Two of these, set face to face on a shaft, form the drum under a rubber scrubbing sleeve on a pool robot, so each supports 71 mm of the sleeve's length and stops one end of it. The datum is the core's outer end face on the shaft's axis: the shaft is a 10 mm hexagon that starts at most 8.5 mm in, a fixed bearing hub 14 mm across may reach 8 mm in, and the sleeve has a 75.2 mm bore with two opposite keyways 1.6 mm wide and 1.5 mm deep, and a body 82 mm across. Turning at 77 rpm, the drum may have to pass 2.9 N m in a jam; it must flood and drain freely in chlorinated water, and 80,000 are needed a year.

Splitting the drum at mid-length gives two short cups that each draw straight out of a mould, where one long drum would need deep draft. ASA resists sun at the visible end ring.

The drum is 76.8 mm across at the ring and narrows to about 75.3 mm, always a little over the sleeve's bore, so the rubber grips. Two keys, tapering from 3.2 to 1.7 mm in width, squeeze into the keyways and carry the jam torque without relying on friction. The ring, 86 mm across and 3 mm thick, stops the sleeve's end.

The web is set 9 mm in, 1 mm clear of the fixed bearing hub. From it a hub 12 mm long holds the hexagon in a socket 9.92 mm across flats, a light press fit that doesn't rattle.

Six ribs tie hub to drum. Six 14 mm holes between them let water in and out and reach to within 3 mm of the drum's wall, so hardly any air stays in to upset the trim.

The model, in build123d:

```python
"""Brush core."""

import math
from build123d import *

WALL = 2.5
RIB = 1.6
DRAFT, FINE_DRAFT = 1, 0.6
DRUM_R = 38
RING_R = 43
RING_T = 3
CORE_L = 74
HEX, CORE_WEB, CORE_HUB, DRUM_KEYS, CORE_RIBS, FLOOD_R, FLOOD_D = 10, 9, 12, 2, 6, 26.5, 14


def tan(degrees):
    return math.tan(math.radians(degrees))


def polar(radius, degrees):
    return radius * math.cos(math.radians(degrees)), radius * math.sin(math.radians(degrees))


def raised(outline, z0, z1, draft=DRAFT):
    """The outline lies at z0, and narrows by the draft on its way up or down to z1."""
    face = outline.faces()[0]
    face, rise = face if face.normal_at().Z > 0 else -face, (0, 0, abs(z1 - z0))
    solid = Solid.extrude_taper(face, rise, draft) if draft else Solid.extrude(face, rise)
    return Pos(0, 0, z0) * (solid if z1 > z0 else solid.mirror(Plane.XY))


def slab(x0, x1, y0, y1, z0, z1, corner=0, draft=DRAFT):
    """A drafted block with round corners, of the given size at z0."""
    with BuildSketch() as outline:
        with Locations(((x0 + x1) / 2, (y0 + y1) / 2)):
            Rectangle(abs(x1 - x0), abs(y1 - y0))
        if corner:
            fillet(outline.vertices(), corner)
    return raised(outline.sketch, z0, z1, draft)


def peg(at, d, z0, z1, draft=FINE_DRAFT):
    """A boss or core pin along z, d across at z0."""
    foot, length = Plane((*at, z0), x_dir=(1, 0, 0), z_dir=(0, 0, z1 - z0)), abs(z1 - z0)
    return Solid.make_cone(d / 2, d / 2 - length * tan(draft), length, foot) if draft else Solid.make_cylinder(d / 2, length, foot)


def around(shape, count=2):
    """The shape, repeated evenly about z."""
    return [shape.rotate(Axis.Z, 360 / count * k) for k in range(count)]


def drum_outline(gap):
    with BuildSketch() as outline:
        Circle(DRUM_R + gap)
        with PolarLocations(DRUM_R, DRUM_KEYS):
            Rectangle(2 * (1.5 + gap), 2.4 + 2 * gap)  # keys on the drum, for the sleeve's keyways
    return outline.sketch


web_top = CORE_WEB + WALL
with BuildSketch() as socket:
    RegularPolygon(HEX / 2 - 0.04, 6, major_radius=False)
with BuildPart() as core:
    add(raised(drum_outline(0.4), RING_T, CORE_L, FINE_DRAFT))
    add(peg((0, 0), 2 * RING_R, 0, RING_T, 0))
    add([peg((0, 0), 2 * (DRUM_R - 2), 0, CORE_WEB), peg((0, 0), 2 * (DRUM_R - 2), CORE_L, web_top)], mode=Mode.SUBTRACT)
    add(peg((0, 0), HEX + 6, web_top, CORE_WEB + CORE_HUB))
    add(around(slab(HEX / 2 + 2, DRUM_R - 1.8, -RIB / 2, RIB / 2, web_top, web_top + 7, 0, FINE_DRAFT), CORE_RIBS))
    add(around(peg(polar(FLOOD_R, 180 / CORE_RIBS), FLOOD_D, CORE_WEB, web_top, 0), CORE_RIBS), mode=Mode.SUBTRACT)  # the drum floods and drains through these
    add([raised(socket.sketch, CORE_WEB, CORE_WEB + CORE_HUB, 0), peg((0, 0), HEX + 2.4, CORE_WEB, CORE_WEB + 1.2, 45)], mode=Mode.SUBTRACT)

result = core.part.solid()
```
